The battery of a toy drone is changed by hand, without tools, by sliding it out at the tail. Design the carrier that also closes the tail.

Datum: middle of the craft, +y aft, z from the shell seam.
- Cell: 46 x 20 x 10 mm, front at y = -16, underside at z = -14.6, with 1.4 mm of foam at each end.
- Plug, on the cell's leads: 11.5 x 3.6 mm, y = 28.9 to 36.55, top at z = 1.6, with 1 mm ears, 1.1 mm thick, at its rear. It parts from its socket at about 8 N.
- Tail opening: inner face near y = 37, outer near 38. Half width 12.2 mm at z = 0, narrowing 3 degrees down to a sill at z = -15.8, with lower corners of 3.5 mm radius. Above z = -3.6 only the middle is open, 7.1 mm to each side and up to z = 1.8.
- Rails at x = ±6, tops at z = -15.7. Roof at z = -3.6, which ends at y = 30.5. A stop meets the front at y = -18.5.

It must not open by itself. Air should reach the cell. 100,000 a year.

A drawer answers this: cell and plug are fixed in it, so no lead bends in use and the plug can only meet its socket one way round. It is ABS, injection moulded, since the side catches must flex.

The tray has 1.1 mm walls and a rounded front that finds the opening. Its sides are low in the middle and the floor has two 10 x 20 mm windows, for air.

Each side ends in a spring 1.1 mm thick, with a barb that hooks 0.7 mm behind the edge of the opening. From root to barb is 10.7 mm, so bending it clear costs 1.0 % strain and about 3 N. The barbs lean 3 degrees like the edges they hold. The tips stand 3.5 mm out of the tail, with beads to pinch.

A round-ended slit frees each spring from the low side below it. That side runs on to the rear wall and end plate, and carries the plug's 8 N to the tray. The slits need a slide at each side of the mould.

The part in CadQuery (millimetres):

```python
"""Battery door."""

import math
import cadquery as cq

GAP = 0.1  # between mouldings that fit together
TAIL = 38
DRAFT, LEAST_DRAFT, SHUT_OFF = 1, 0.6, 3  # the last on the edges of windows, where the halves of a mould shut on each other
CELL_L = 46
CELL_H = 10
CELL_FRONT = -16
CELL_FLOOR = -14.6
CELL_REAR = CELL_FRONT + CELL_L
PAD_W = 6.5
PAD_T = 2
PAD_X = 5.45
FOAM_SQUEEZE = 0.3
BAY_FRONT, BAY_REAR = CELL_FRONT - PAD_T * (1 - FOAM_SQUEEZE), CELL_REAR + PAD_T * (1 - FOAM_SQUEEZE)
CAGE_ROOF = CELL_FLOOR + 1.1 * CELL_H  # the pouch may swell by a tenth
TRAY_T, TRAY_HALF, TRAY_CORNER, TRAY_WAIST, DOOR_PLAY = 1.1, 11.3, 3.4, -12, 0.2
TRAY_FOOT, TRAY_TOP, TRAY_FRONT = CELL_FLOOR - TRAY_T, CAGE_ROOF - DOOR_PLAY, BAY_FRONT - TRAY_T
TRAY_WINDOWS, TRAY_WINDOW_W, TRAY_WINDOW_L = (-4.5, 18.5), 10, 20
DOOR_HALF = 8.9
DOOR_Y = 36.6
DOOR_T = 1.0
DOOR_HEAD = 1.6
FINGER_ROOT = 26
FINGER_TIP = 41.5
FINGER_SLIT = 1
FINGER_SLOT_X = 9.4
FINGER_FOOT, SIDE_END = TRAY_WAIST + FINGER_SLIT, DOOR_Y + DOOR_T  # the low sides run on under the catches, and carry the tail with the plug
BARB_Y, BARB_H, BARB_L, BARB_FOOT = 36.7, 1.3, 3.2, -9.5
SOCKET_W = 11.5
PLUG_H = 3.6
PLUG_EAR_T = 1.1
CHEEK_X = SOCKET_W / 2 + GAP
HEAD_HALF = CHEEK_X + DOOR_T


def tan(degrees):
    return math.tan(math.radians(degrees))


def rib(x0, x1, y0, y1, z0, z1, draft=DRAFT):
    """A drafted rib, x0 to x1 and y0 to y1 at its free end z0."""
    width, length, growth = abs(x1 - x0), abs(y1 - y0), 2 * abs(z1 - z0) * tan(draft)
    return (
        cq.Workplane("XY", origin=((x0 + x1) / 2, (y0 + y1) / 2, z0))
        .rect(width, length)
        .workplane(offset=z1 - z0)
        .rect(width + growth, length + growth)
        .loft()
    )


def tray_body(inset):
    """The trough of the drawer, so far inside its skin. Its round front leads it into the mouth."""
    foot, rear = TRAY_FOOT + inset, FINGER_TIP + 8
    outline = (
        cq.Sketch()
        .rect(2 * (TRAY_HALF - inset), rear - TRAY_FRONT - 2 * inset)
        .vertices()
        .fillet(TRAY_CORNER + 0.2 - inset)
    )
    return (
        cq.Workplane("XY", origin=(0, (TRAY_FRONT + rear) / 2, foot))
        .placeSketch(outline)
        .extrude(TRAY_TOP - foot + inset, taper=-LEAST_DRAFT)
        .edges("<Z")
        .fillet(TRAY_CORNER - inset)
    )


def tray_waist():
    """The sides are low in the middle, where air reaches the cell."""
    return (
        cq.Workplane("YZ")
        .polyline([
            (CELL_FRONT + 5, TRAY_WAIST),
            (FINGER_ROOT - 8.5, TRAY_WAIST),
            (FINGER_ROOT - 4, TRAY_TOP + 1),
            (CELL_FRONT + 1, TRAY_TOP + 1),
        ])
        .close()
        .extrude(TRAY_HALF + 2, both=True)
    )


def under_finger(side):
    """The room under the tip of a catch, behind the low side."""
    return rib(side * FINGER_SLOT_X, side * (TRAY_HALF + 3), SIDE_END, FINGER_TIP + 10, FINGER_FOOT, TRAY_FOOT - 1, SHUT_OFF)


def finger_slit(start, end):
    """The round-ended slit that parts a catch from the low side under it, from x = start to end."""
    length = SIDE_END + FINGER_SLIT - FINGER_ROOT
    return (
        cq.Workplane("YZ", origin=(start, FINGER_ROOT + length / 2, TRAY_WAIST + FINGER_SLIT / 2))
        .slot2D(length, FINGER_SLIT)
        .extrude(end - start)
    )


flank, seat = TRAY_HALF + (TRAY_TOP - TRAY_FOOT) * tan(LEAST_DRAFT), DOOR_HEAD - PLUG_H

# rear wall, cheeks for the plug, and the plate that shuts the mouth
tail = rib(-TRAY_HALF, TRAY_HALF, DOOR_Y, DOOR_Y + DOOR_T, TRAY_TOP, TRAY_FOOT, LEAST_DRAFT)
for side in (-1, 1):
    tail = tail.union(rib(side * (PAD_X - PAD_W / 2), side * TRAY_HALF, BAY_REAR + GAP, BAY_REAR + GAP + DOOR_T, TRAY_TOP, TRAY_FOOT, LEAST_DRAFT))
    tail = tail.union(rib(side * CHEEK_X, side * HEAD_HALF, BAY_REAR + 3 * GAP, DOOR_Y + DOOR_T / 2, DOOR_HEAD, TRAY_FOOT, LEAST_DRAFT))
for side in (-1, 1):
    tail = tail.cut(rib(side * (DOOR_HALF + GAP), side * (TRAY_HALF + 1), CELL_REAR, TAIL, TRAY_WAIST, 0, LEAST_DRAFT))  # the catches bend in here
tail = (
    tail.union(rib(-HEAD_HALF, HEAD_HALF, DOOR_Y + GAP, DOOR_Y + DOOR_T - 0.07, DOOR_HEAD, TRAY_TOP - 0.1, LEAST_DRAFT))
    .cut(rib(-HEAD_HALF - 1, HEAD_HALF + 1, DOOR_Y - PLUG_EAR_T - GAP, DOOR_Y, seat, DOOR_HEAD + 1))  # the ears of the plug drop in here
    .intersect(tray_body(TRAY_T / 2).union(rib(-TRAY_HALF, TRAY_HALF, CELL_REAR, TAIL + 1, DOOR_HEAD + 1, TRAY_TOP - 1)))
)

# each side ends in a spring: its barb catches behind the tail, and leans as the edge of the mouth does
barb_outline = cq.Wire.makePolygon(
    [
        cq.Vector(flank - 0.4, BARB_Y - BARB_L - 1.2, TRAY_TOP),
        cq.Vector(flank + BARB_H, BARB_Y - 0.5, TRAY_TOP),
        cq.Vector(flank + BARB_H, BARB_Y, TRAY_TOP),
        cq.Vector(flank - 0.4, BARB_Y, TRAY_TOP),
    ],
    close=True,
)
barb_lean = cq.Vector(-tan(SHUT_OFF), -tan(LEAST_DRAFT), -1).normalized()
barb = cq.Workplane(obj=cq.Solid.extrudeLinear(cq.Face.makeFromWires(barb_outline), barb_lean * (TRAY_TOP - BARB_FOOT)))

# a pinch on these beads frees the barbs
bead_h = TRAY_TOP - BARB_FOOT
bead = cq.Workplane(
    obj=cq.Solid.makeCone(0.7, 0.7 - bead_h * tan(LEAST_DRAFT), bead_h, cq.Vector(flank, FINGER_TIP - 1, TRAY_TOP), cq.Vector(0, 0, -1))
)

floor = cq.Workplane("XY", origin=(0, 0, CELL_FLOOR + 2))
windows = floor.pushPoints([(0, y) for y in TRAY_WINDOWS]).rect(TRAY_WINDOW_W, TRAY_WINDOW_L).extrude(-4).edges("|Z").fillet(2)
tail_window = floor.center(0, (BAY_REAR + DOOR_T + DOOR_Y) / 2).rect(TRAY_WINDOW_W, 3).extrude(-4).edges("|Z").fillet(1)
floor_end = floor.center(0, DOOR_Y + DOOR_T + 0.15 + 10 / 2).rect(2 * TRAY_HALF, 10).extrude(-4)

door = (
    tray_body(0)
    .cut(tray_body(TRAY_T))
    .cut(cq.Workplane("XZ", origin=(0, FINGER_TIP, 0)).rect(4 * TRAY_HALF, 4 * TRAY_HALF).extrude(-10))
    .cut(tray_waist())
    .cut(finger_slit(-TRAY_HALF - 1, TRAY_HALF + 1))
    .cut(windows)
    .cut(tail_window)
    .cut(floor_end)
    .union(barb)
    .union(barb.mirror("YZ"))
    .union(bead)
    .union(bead.mirror("YZ"))
    .union(tail)
    .cut(under_finger(-1))
    .cut(under_finger(1))
)


def is_root(edge):
    """Whether the tail stands on floor or sides at this edge."""
    middle = edge.positionAt(0.5)
    return (
        CELL_FLOOR - GAP <= middle.z <= TRAY_WAIST - GAP
        and CELL_REAR <= middle.y <= DOOR_Y
        and (middle.y < BAY_REAR + GAP or abs(middle.x) > HEAD_HALF)
    )


door = door.edges().filter(is_root).fillet(TRAY_T / 2)  # where the tail stands on floor and sides

result = door
```
